A square platform on top of a lifting mast carries a grinding head on slides. Ribs in pairs hold up its left and right sides. Measure out from the mast's axis, and down from the platform sheet's underside.

1. The rib joins a 180 mm square aluminium tube, with its face 90 mm out, and the aluminium platform sheet above.
2. Below, an aluminium hub plate lies 137 mm down and ends 125 mm out.
3. An opening in the platform sheet begins 308 mm out.
4. One rib also holds a cable chain's end piece, which has two M5 threads, 177 and 199 mm out and 78 mm down.
5. Each pair may carry 600 N at 300 mm out.
6. Every kilogram here is lifted, so keep it light.

400 a year, all alike.

The load shrinks toward the outside, so the rib tapers. It is 137 deep at the tube, where it also reaches the hub plate, and 35 at its tip, 302 out, just short of the opening.

Stress is low. Even at the largest window, where strips of 32 and 21 remain, one rib's share of 56 N·m gives about 3 MPa, and shear bends the strips by a few more. Three windows can therefore take out about a quarter of the area, with slanted webs left between them and corners rounded to 4.

The part is laser-cut from 8 sheet of 5052, which welds well to the tube and plates around it, and no folding is needed. Two 5.5 holes for the chain lie in solid metal between the second window and the lower edge. All ribs get them, which is cheaper than keeping a second version.

The model, in CadQuery:

```python
"""Side rib."""

import cadquery as cq

CLEAR = {3: 3.4, 4: 4.5, 5: 5.5, 6: 6.6, 8: 9, 10: 11, 12: 13.5}
TUBES = (120, 150, 180)
MAST_TOP = 2100
CHAIN_X = (-360, -188)
CHAIN_TOP = 2190
CHAIN_SCREW_PITCH = 22
PLATFORM_Z = 2245
HUB_PLATE_T = 8
RIB_T = 8
RIB_TIP = 35
RIB_HEEL = 125
RIB_H = PLATFORM_Z - MAST_TOP - HUB_PLATE_T
SIDE_RIB_WINDOWS = [[(280, -18), (215, -56), (222, -18)], [(202, -18), (196, -58), (128, -18)], [(112, -32), (112, -116), (166, -86), (166, -64)]]
SIDE_RIB_REACH = 302


def rounded(points, radius):
    return cq.Sketch().polygon([*points, points[0]]).vertices().fillet(radius)


CHAIN_TOP_SCREWS = [(CHAIN_X[1] + i * CHAIN_SCREW_PITCH / 2, CHAIN_TOP - 23) for i in (-1, 1)]


def rib(root, heel, reach, windows):
    """A truss in the xy plane, its top edge on y = 0."""
    base = cq.Workplane("XY", origin=(0, 0, -RIB_T / 2))
    body = (
        base
        .polyline([(root, 0), (root, -RIB_H), (heel, -RIB_H), (reach, -RIB_TIP), (reach, 0)])
        .close()
        .extrude(RIB_T)
    )
    for corners in windows:
        window = cq.Workplane("XY", origin=(0, 0, -RIB_T / 2)).placeSketch(rounded(corners, 4)).extrude(RIB_T)
        body = body.cut(window)
    return body


def make_side_rib():
    return (
        rib(TUBES[2] / 2, RIB_HEEL, SIDE_RIB_REACH, SIDE_RIB_WINDOWS)
        .faces(">Z")
        .workplane(origin=(0, 0, 0))
        .pushPoints([(-x, z - PLATFORM_Z) for x, z in CHAIN_TOP_SCREWS])
        .hole(CLEAR[5])
    )


result = make_side_rib()
```
